Under each pair of motors on a racing quadcopter lies a flat metal plate, 210 mm across, with bare motor leads beneath it. Cover them, and give the aircraft something to land on.

From the aircraft's middle, with z 0 at the plate's underside: threaded M3 holes at (0, 65.5) and (±98.3, 81.5), 3.5 mm deep. The plate's own screws, heads 5.7 mm across, are at (±9, 61.5) and (±9, 80.5) and must come out with the cover in place. Two motor plugs sit in the plate at (±6.4, 73.2), undersides at z +1.3. Their solder cups, 2.2 mm across at 3.5 mm pitch, hang to z -1.7. The plugs get pushed down when the plate is fitted, and need backing. Three 1.8 mm leads run from each to its motor. Nothing else on the aircraft hangs below z -2.5. It lands on grass and gravel. Quantity: 4,000 a year.

This part takes scrapes and no structural load, so it is tough unfilled nylon, moulded as a trough 3 mm deep with 1.2 mm walls and a 1 mm floor. That leaves 2 mm for the 1.8 mm leads. It follows the plate's outline, set in 0.2 mm.

Two hollow feet and a sump under the plugs reach 5 mm below the plate, 2 mm lower than the trough and 2.5 mm lower than anything else. The sump also gives the solder cups and the bending leads more room. A rib rises beside each plug's cups to its underside and takes the push.

Nylon swells as it takes up water. At 0.7% the outer screws, 98.3 mm to either side of the middle one, would be 0.7 mm out. Their holes are slots with 0.9 mm of travel each way, and the middle screw locates the cover. Its screw heads are sunk 1.7 mm. Four 6.2 mm holes let the plate's screws out while the cover stays on.

CAD program (CadQuery, mm):

```python
"""Arm cover. A shallow trough under the arm: it hides the motor leads, backs the plugs and carries the feet. It has three screws of its own, and lies in no loaded joint.
The arm is the metal plate. Here z 0 is the trough's underside, 3 mm below the plate's; the constants that end in _Z count from the soles of the feet."""

import math
import cadquery as cq

MOTOR_X, MOTOR_Y = 88, 81.5
FOOT_H, COVER_H, ARM_T = 2, 3, 3.5
ARM_Z = FOOT_H + COVER_H
BELLY_Z = ARM_Z + ARM_T
WALL = 2
FLOOR_Z = BELLY_Z + WALL
M3_CLEAR = 3.3
ARM_EDGE = [(14, 57, 20), (68.5, 67.7, 4), (75, 65, 6), (101.5, 66.5, 7), (106.5, 79, 22), (100, 95.3, 7), (77, 95.8, 7), (69.5, 87.2, 5), (20.5, 83, 6), (14, 86, 6)]
ARM_SCREW_X = 9
ARM_SCREW_YS = (61.5, 80.5)
COVER_INSET, COVER_WALL, COVER_FLOOR, COVER_CHAMFER = 0.2, 1.2, 1, 0.6
HEAD_WELL_D, HEAD_WELL_H, COVER_BOSS_D = 6.2, 1.7, 8.4
COVER_SCREW_Y, COVER_SCREW_R, COVER_SWELL = 65.5, 10.3, 0.9  # the outer holes are slots, as nylon swells 0.7%
FOOT_X, FOOT_Y, FOOT_D = 58, 76, 9
SUMP_SIZE, SUMP_R, PROP_RIB = (26, 7.4), 2.5, (7, 1, 2)  # room under the plugs' cups; length, thickness and offset of the ribs that back the plugs
PLUG_X, PLUG_Y = 6.4, 73.2
PLUG_H = 4
PLUG_GAP = 0.2
PLUG_Z = FLOOR_Z - PLUG_GAP - PLUG_H
DRAFT = 0.6
ON_Z = (True, True, False)


def slope(angle):
    return math.tan(math.radians(angle))


def outline(corners):
    """Corners as (u, v, radius), anticlockwise."""
    points = [cq.Vector(u, v, 0) for u, v, _ in corners]
    face = cq.Face.makeFromWires(cq.Wire.makePolygon(points, close=True))
    for point, (_, _, r) in zip(points, corners):
        corner = min(face.Vertices(), key=lambda vertex: (vertex.Center() - point).Length)
        face = face.fillet2D(r, [corner])
    return face.outerWire()


def mirrored(corners):
    return [(-u, v, r) for u, v, r in reversed(corners)]


def symmetric(half):
    """An outline from its right half."""
    return outline(half + mirrored(half))


def drafted(width, length, at, z, height, angle=DRAFT):
    """A block that stands on z and narrows upward."""
    inset = 2 * height * slope(angle)
    return (
        cq.Workplane(origin=(*at, z))
        .rect(width, length)
        .workplane(offset=height)
        .rect(width - inset, length - inset)
        .loft(ruled=True)
    )


ARM_SCREWS = [(s * ARM_SCREW_X, y) for y in ARM_SCREW_YS for s in (1, -1)]
COVER_SCREWS = [(0, COVER_SCREW_Y)] + [(side * (MOTOR_X + COVER_SCREW_R), MOTOR_Y) for side in (1, -1)]
middle, *outer = COVER_SCREWS


def arm_block(inset, height):
    return cq.Workplane().add(symmetric(ARM_EDGE)).toPending().offset2D(-inset).extrude(height)


def cover_trough():
    """The trough's room, with bosses left round the cover's screws."""
    bosses = (
        cq.Workplane()
        .pushPoints([middle])
        .circle(COVER_BOSS_D / 2)
        .pushPoints([(x + math.copysign((8 - COVER_SWELL) / 2, x), y) for x, y in outer])
        .slot2D(8 + COVER_SWELL + COVER_BOSS_D, COVER_BOSS_D)
        .extrude(COVER_H)
    )
    return arm_block(COVER_INSET + COVER_WALL, COVER_H).cut(bosses).translate((0, 0, COVER_FLOOR))


cover = arm_block(COVER_INSET, COVER_H).faces("<Z").edges().chamfer(COVER_CHAMFER)
cover = cover.cut(cover_trough())

# hollow feet, and a sump under the plugs that is the middle skid
for x in (FOOT_X, -FOOT_X):
    foot = cq.Solid.makeCone(FOOT_D / 2 - 1, FOOT_D / 2, FOOT_H, cq.Vector(x, FOOT_Y, -FOOT_H))
    hollow = cq.Solid.makeCone(
        FOOT_D / 2 - 1.6, FOOT_D / 2 - 0.7, FOOT_H + COVER_FLOOR - COVER_WALL, cq.Vector(x, FOOT_Y, COVER_WALL - FOOT_H)
    )
    cover = cover.union(foot).cut(hollow)
sump = (
    cq.Workplane(origin=(0, PLUG_Y, -FOOT_H))
    .box(*SUMP_SIZE, FOOT_H, centered=ON_Z)
    .edges("|Z")
    .fillet(SUMP_R)
)
sump_room = (
    cq.Workplane(origin=(0, PLUG_Y, COVER_FLOOR - FOOT_H))
    .box(*(size - 2 * COVER_FLOOR for size in SUMP_SIZE), FOOT_H, centered=ON_Z)
    .edges("|Z")
    .fillet(SUMP_R - COVER_FLOOR)
)
cover = cover.union(sump).cut(sump_room)

# ribs that enter the arm's windows and take the push on the plugs
length, thick, behind = PROP_RIB
for side in (1, -1):
    at = (side * PLUG_X, PLUG_Y + behind)
    rib = drafted(length, thick + 0.1, at, COVER_FLOOR - FOOT_H, PLUG_Z - COVER_FLOOR)
    root = cq.Workplane(origin=(*at, COVER_FLOOR - FOOT_H)).box(length + 0.2, thick + 1, FOOT_H, centered=ON_Z)
    cover = cover.union(rib).union(root)

# seats of its own screws, and holes that pass the arm's
for d, depth in ((HEAD_WELL_D, HEAD_WELL_H), (M3_CLEAR, COVER_H)):
    cover = cover.cut(
        cq.Workplane()
        .pushPoints([middle])
        .circle(d / 2)
        .pushPoints(outer)
        .slot2D(2 * COVER_SWELL + d, d)
        .extrude(depth)
    )
cover = cover.cut(cq.Workplane().pushPoints(ARM_SCREWS).circle(HEAD_WELL_D / 2).extrude(COVER_FLOOR))

result = cover
```
